Two side frames hold up the two wire shelves of a food warming cabinet and stand loose on its floor, so that the whole rack slides out at the front for washing. With heights from the floor and y from the middle of the chamber, each frame meets the ends of four 4.8 mm cross rods: at y = -196.2, z = 65.4 and 190.4 in front, and at y = 196.2, z = 30.1 and 155.1 at the rear. The chamber leaves 424 mm from front to rear and 348 mm of height; each shelf carries 50 N, so each rod end brings 12.5 N; the air is hot, damp and greasy, and 4,000 frames are needed a year.

Food contact, washing and welding all suit 304 stainless rod. I take 4.8 mm, the same as the cross rods, so the two heat evenly in a resistance weld.

The frame is one closed rectangle, bent from coil on a wire bender and butt welded in the middle of its top side. It has no open ends to catch a cloth. The lower side is a straight runner that slides on the floor, and the uprights stand at y = ±201, so the cross rods touch them from inside and are welded there.

The frame is 407 mm deep and 299 mm high, which leaves about 9 mm at front and rear and 49 mm above. The corners have an 8 mm radius on the centre line, 5.6 mm inside, more than the rod's diameter.

Strength isn't critical: 12.5 N at a lever of 4.8 mm bends an upright with 60 N mm, or 60 / 10.9 = 5.5 MPa a rod. The welds also keep the rods' ends from turning as the rods sag, and this bends the uprights more. Even with all of a rod's 25 N at its middle, and 377 mm between the frames, it brings at most 25 × 377 / 8 = 1180 N mm, or 1180 / 10.9 = 108 MPa, against some 205 MPa at which 304 yields.

The part in CadQuery (millimetres):

```python
"""Rack frame; heights count from the middle of its runner, 2.4 mm above the floor."""

import cadquery as cq

ROD_D = 4.8
FRAME_R = 8
RACK_Y = 201
RACK_H = 294

# its ends are butt welded to a closed loop
path = (
    cq.Workplane("YZ")
    .moveTo(0.1, RACK_H)
    .lineTo(RACK_Y - FRAME_R, RACK_H)
    .tangentArcPoint((FRAME_R, -FRAME_R))
    .lineTo(RACK_Y, FRAME_R)
    .tangentArcPoint((-FRAME_R, -FRAME_R))
    .lineTo(-RACK_Y + FRAME_R, 0)
    .tangentArcPoint((-FRAME_R, FRAME_R))
    .lineTo(-RACK_Y, RACK_H - FRAME_R)
    .tangentArcPoint((FRAME_R, FRAME_R))
    .lineTo(-0.1, RACK_H)
)

rod = cq.Workplane("ZX", origin=(0, 0.1, RACK_H)).circle(ROD_D / 2).sweep(path)

result = rod
```
